Robot users want somewhere to screw a small box or a sign on top of the forearm. Design the carrier for it.

- The forearm offers two flat pads in one plane, 200 mm apart along the arm. Each has two M8 threads, 30 mm apart along the arm, on the arm's centre line.
- The attachment hangs upright, parallel to the arm, on four M6 screws: 250 mm apart lengthwise and 60 mm in height. The lower pair must lie at least 30 mm above the pads.
- It weighs up to 2 kg. Allow 60 N sideways when the arm stops hard.
- No sharp corners at the free edges, since cables pass nearby.
- Dust and coolant mist.
- Yearly quantity: 1,500.

A flat foot and an upright face make an angle, so one bend in 3 mm S235 is enough. The blank is laser-cut and powder-coated.

The foot is 280 mm long and spans both pads, with four 9 mm holes for the M8 screws. The bend lies to one side of the centre line, which leaves room for the screw heads and a key.

The upright face rises 116 mm above the pads. Its four 7 mm holes are 250 × 60 mm apart, with the lower pair 38 mm up. A side force of 60 N acting 68 mm up gives 4.1 N m at the bend. Over a section of 280 × 3 mm that is only 10 MPa, so thickness is a matter of stiffness and handling. The outer corners have 6 mm radii.

The model, in FreeCAD:

```python
"""Forearm plate. x runs along the arm from the elbow's axis; y = 0 is the arm's centre line, and z = 0 the plane of the pads."""

import math
import FreeCAD as App
import Part
from FreeCAD import Vector


def grid(w, h, x=0, y=0):
    return [(x + i * w / 2, y + j * h / 2) for i in ((-1, 1) if w else (0,)) for j in ((-1, 1) if h else (0,))]


PLATE_PADS = (500, 700)
PLATE_SCREWS = [p for x in PLATE_PADS for p in grid(30, 0, x)]

x0, x1 = 460, 740
y0, y1 = -18, 34  # the free edge and the start of the bend
t = 3
bend_height = 2 * t  # the axis of the bend above the sheet's underside; the inner radius is one thickness
outer = y1 + bend_height
inner = outer - t
top = bend_height + 110
corner_radius = 6


def point(y, z):
    return Vector(x0, y, z)


def bend_middle(r):
    return point(y1 + r * math.sqrt(0.5), bend_height - r * math.sqrt(0.5))


# Section of the folded sheet, extruded along the arm
section = [
    Part.LineSegment(point(y0, 0), point(y1, 0)),
    Part.Arc(point(y1, 0), bend_middle(2 * t), point(outer, bend_height)),
    Part.LineSegment(point(outer, bend_height), point(outer, top)),
    Part.LineSegment(point(outer, top), point(inner, top)),
    Part.LineSegment(point(inner, top), point(inner, bend_height)),
    Part.Arc(point(inner, bend_height), bend_middle(t), point(y1, t)),
    Part.LineSegment(point(y1, t), point(y0, t)),
    Part.LineSegment(point(y0, t), point(y0, 0)),
]
sheet = Part.Face(Part.Wire([s.toShape() for s in section])).extrude(Vector(x1 - x0, 0, 0))

# Rounded corners of the plate's free edge and of the flange's top
corners = [e for e in sheet.Edges
           if abs(e.Length - t) < 1e-4
           and (abs(e.CenterOfMass.y - y0) < 1e-4 or abs(e.CenterOfMass.z - top) < 1e-4)]
sheet = sheet.makeFillet(corner_radius, corners)

# Holes in the plate, then in the flange
holes = [Part.makeCylinder(9 / 2, t + 2, Vector(x, y, -1)) for x, y in PLATE_SCREWS]
holes += [Part.makeCylinder(7 / 2, t + 2, Vector(x0 + x, inner - 1, bend_height + z), Vector(0, 1, 0))
          for x, z in grid(250, 60, 140, 62)]

result = sheet.cut(holes).removeSplitter()
Part.show(result)
```
